- Job: closes the top of a head-mounted robot's frame and carries its insertion drive. Positions in mm from the plate's centre.
- Below it: three columns, 6 mm across with M3 threads, at (15.5, -28.5), (31.5, 11.5), (-31.5, 11.5).
- The drive housing hangs from it: M2.5 threads at (17, 18.5), (-9, 13), (15.5, 28.5); 2.5 mm dowels, standing 2.5 proud, at (20, 23.5) and (-9.8, 32.5).
- A screwdriver must reach the motor shaft at (0.5, 23.5); the motor's own opening is 4 mm.
- A 3.2 mm plug on a lead comes down at (20.5, -4.5).
- An M12 panel socket enters from below at (-21, 19), with its nut on top.
- A switch lever meets the underside at (-20.5, -22.8).
- Loads: 37 N from the drive, either way; 100 N from a hand, anywhere on top.
- Room: 95 mm across. Drapes lie over it. Five a year.

A hand on the plate's edge is the worst load. The edge overhangs the line between two columns by up to 26 mm, so 100 N gives 2,600 N mm. With the three countersinks on that line taken out, the section is about 53 mm wide. At 3 mm thick its modulus is 80 mm³, and the stress is 33 MPa, far below what 6061-T6 bears.

The disc is 75 mm across, 1 mm beyond the outer columns. All six screws are countersunk, so no screw head catches the drape. The dowels' 2.5 mm ends stay within the 3 mm plate and set the drive's place, while the screws only clamp.

The plug has a 6.5 mm hole, the screwdriver a 4 mm one and the socket 12.2 mm. The lever's landing place is left whole. Two further 3 mm holes are open. The outline and holes are milled from sheet.

The part in build123d (millimetres):

```python
"""Top plate."""

from build123d import *

PLATE_D, PLATE_T, EDGE = 75, 3, 0.3
COLUMNS = [(15.5, -28.5), (31.5, 11.5), (-31.5, 11.5)]
NEEDLE = (20.5, -4.5)
FIBRE_HOLE_D = 6.5
MOUNT_HOLES = [(11.5, 22), (-26.5, 3.5)]  # in the base plate at the frame's foot, M3, for the skull mount's screws; this plate only has a 3 mm hole above the second
TOP_HOLES, TOP_HOLE_D = [MOUNT_HOLES[1], (-34, -3)], 3
RESCUE_D = 4  # a screwdriver turns the insertion motor's shaft through it, and draws the needle out without power
SOCKET = (-21, 19)
SOCKET_HOLE_D = 12.2
CLEAR = {1.6: 1.8, 2: 2.2, 2.5: 2.9, 3: 3.4}
CSINK = {2: 4.5, 2.5: 5.6, 3: 6.72}
DOWEL_D = 2.5
LIFT = (0.5, 23.5)
HOUSING_SCREWS, HOUSING_DOWELS = [(17, 18.5), (-9, 13), (15.5, 28.5)], [(20, 23.5), (-9.8, 32.5)]
UPWARD = (Align.CENTER, Align.CENTER, Align.MIN)


def at(points, z):
    return Locations(*[(x, y, z) for x, y in points])


with BuildPart() as plate:
    Cylinder(PLATE_D / 2, PLATE_T, align=UPWARD)
    chamfer(plate.edges().filter_by(GeomType.CIRCLE), EDGE)
    with at([NEEDLE], PLATE_T):
        Hole(FIBRE_HOLE_D / 2)
    with at([LIFT], PLATE_T):
        Hole(RESCUE_D / 2)
    with at(TOP_HOLES, PLATE_T):
        Hole(TOP_HOLE_D / 2)
    with at([SOCKET], PLATE_T):
        Hole(SOCKET_HOLE_D / 2)  # M12 panel socket
    with at(HOUSING_DOWELS, PLATE_T):
        Hole(DOWEL_D / 2)
    for size, points in ((3, COLUMNS), (2.5, HOUSING_SCREWS)):
        with at(points, PLATE_T):
            CounterSinkHole(CLEAR[size] / 2, CSINK[size] / 2, counter_sink_angle=90)

result = plate.part
```
